Two guide columns carry a conveyor's pop-up stop. One air cylinder between them does the lifting, and it needs a link to both columns.

With the stop raised, three ends lie in one level plane and face down:
- two columns, Ø40, 260 apart, each tapped M10;
- midway, the cylinder's Ø16 rod, tapped M8.

The cylinder's body, 46 square, ends 7 above that plane. It draws the link up with at most 360 N, and the moving parts weigh about 11 kg. The columns run in their own long bushes, so the link must not force the rod sideways. Blows from the conveyor go into the bushes, not into this piece. 30 a year are needed, for a dry hall.

The link is a beam on two columns with a pull in its middle, so a flat bar shape is enough. I cut it by laser from 12 mm 6061 aluminium and drill it. It needs no paint in a dry hall and adds little to the lifted weight.

The outline is a slot shape, 300 × 40, whose round ends match the columns. It lies flat under all three ends and clears the cylinder's body by 7.

At 360 N the bending moment is 360 × 260 / 4 = 23,400 N mm. Beside the middle hole 31 of width is left, which gives 23,400 / (31 × 12² / 6) = 31 MPa and a sag of about 0.3 mm.

M10 screws go through 11 mm holes into the columns, and an M8 screw through a 9 mm hole into the rod. The play in these holes lets the rod find its own line before the screws are tightened.

CAD program (FreeCAD, mm):

```python
"""Stop yoke, drawn with the stop raised. z = 0 is the hall's floor; the three ends bear on the top face, at z = 526, with the rod on the z axis and the columns along y."""

import math

import FreeCAD as App
import Part
from FreeCAD import Vector

METRIC = {3: (0.5, 3.4, 5.5, 2.5), 4: (0.7, 4.5, 7, 3), 5: (0.8, 5.5, 8.5, 4), 6: (1, 6.6, 10, 5), 8: (1.25, 9, 13, 6),
          10: (1.5, 11, 16, 8), 12: (1.75, 13.5, 18, 10), 16: (2, 18, 24, 14)}


def polar(radius, angle, centre=(0, 0)):
    return centre[0] + radius * math.cos(math.radians(angle)), centre[1] + radius * math.sin(math.radians(angle))


def circle_of(d, count, start=0):
    """The places on a bolt circle."""
    return [polar(d / 2, start + 360 * k / count) for k in range(count)]


def clearance(size, face, back, at=((0, 0),)):
    """Through holes for screws."""
    return [Part.makeCylinder(METRIC[size][1] / 2, back - face, Vector(x, y, face)) for x, y in at]


def band(circles, z):
    """The outline of a band round circles (x, y, r) that are listed anticlockwise."""
    normals = []
    for (x0, y0, r0), (x1, y1, r1) in zip(circles, circles[1:] + circles[:1]):
        normals.append(math.degrees(math.atan2(y1 - y0, x1 - x0) - math.acos((r0 - r1) / math.hypot(x1 - x0, y1 - y0))))
    edges = []
    for k, (x, y, r) in enumerate(circles):
        first, sweep_angle = normals[k - 1], (normals[k] - normals[k - 1]) % 360
        start, middle, end = (Vector(*polar(r, first + f * sweep_angle, (x, y)), z) for f in (0, 0.5, 1))
        edges.append(Part.Arc(start, middle, end).toShape())
        after = circles[(k + 1) % len(circles)]
        edges.append(Part.LineSegment(end, Vector(*polar(after[2], normals[k], after[:2]), z)).toShape())
    return Part.Face(Part.Wire(edges))


STOP_BAR_LOW = 926
STOP_BAR_THICK = 12
STOP_COLUMNS, STOP_COLUMN = circle_of(260, 2, 90), (40, 400, 10)  # diameter, length, thread
STOP_YOKE_TOP = STOP_BAR_LOW - STOP_COLUMN[1]


def make_stop_yoke():
    low = STOP_YOKE_TOP - STOP_BAR_THICK
    yoke = band([(*at, STOP_COLUMN[0] / 2) for at in STOP_COLUMNS], low).extrude(Vector(0, 0, STOP_BAR_THICK))
    holes = clearance(STOP_COLUMN[2], low, STOP_YOKE_TOP, STOP_COLUMNS)
    holes += clearance(8, low, STOP_YOKE_TOP)
    return yoke.cut(holes)


result = make_stop_yoke()
Part.show(result)
```
